Spray from a cutting tool soils the camera window on a robot's arm. Bring rinsing water to it.

Positions are from the arm's pivot, x forward, y to the near side, z up:
- Water at 6 bar arrives from behind in a compression union for 5 mm tube, on the line y -43.5, z 36. The tube must start at x 92.
- A steel block with a 5.1 mm hole holds the tube on that line from x 104 to 120; it can be welded.
- The window is 16 wide and 11 high, centred on y 0, z 31.5, and looks forward from x 135. The camera tilts and sweeps up to x 145.
- Nothing may reach beyond x 195, where the tool swings.
- Wet, with knocks from debris.
- 40 a year.

The water comes from behind, but the window looks forward, so the jet has to turn back. One piece of 5 x 1 mm stainless tube does it with a single bend and no joints that could leak. 304 bends well and can be welded to the holding block.

The tube runs straight for 76 mm, past the camera, and turns through 165° at a 14 mm radius. That is 2.8 times its diameter, which it takes without flattening much. The bend brings the tube 27.5 mm inward, and its foremost point is at x 184.5.

A full half turn would send the jet straight back at y -16, past the window's edge. At 165° it slants inward and meets the window plane near y -6, z 36, inside the glass. The last 10 mm are straight, to steady the jet. The outlet ends at x 162, so the tilting camera passes it with more than 10 mm to spare.

The model, in FreeCAD:

```python
"""Water nozzle. The origin is the centre of the tube's start, at x 92, y -43.5, z 36 from the arm's pivot; the axes point as in the brief."""

import math

import FreeCAD as App
import Part
from FreeCAD import Vector

NOZZLE_D = 5
NOZZLE_X = (92, 168)
NOZZLE_R = 14
NOZZLE_BEND = 165
NOZZLE_TIP = 10

length = NOZZLE_X[1] - NOZZLE_X[0]
X, Z = Vector(1, 0, 0), Vector(0, 0, 1)

outer = Part.Face(Part.Wire(Part.makeCircle(NOZZLE_D / 2, Vector(0, 0, 0), X)))
inner = Part.Face(Part.Wire(Part.makeCircle(NOZZLE_D / 2 - 1, Vector(0, 0, 0), X)))
ring = outer.cut(inner).Faces[0]
run = ring.extrude(Vector(length, 0, 0))

bend_centre = Vector(length, NOZZLE_R, 0)
bend_start = ring.translated(Vector(length, 0, 0))
bend = bend_start.revolve(bend_centre, Z, NOZZLE_BEND)

angle = math.radians(NOZZLE_BEND)
bend_end = bend_start.rotated(bend_centre, Z, NOZZLE_BEND)
tip = bend_end.extrude(Vector(math.cos(angle), math.sin(angle), 0) * NOZZLE_TIP)

nozzle = run.fuse([bend, tip]).removeSplitter()

result = nozzle
Part.show(result)
```
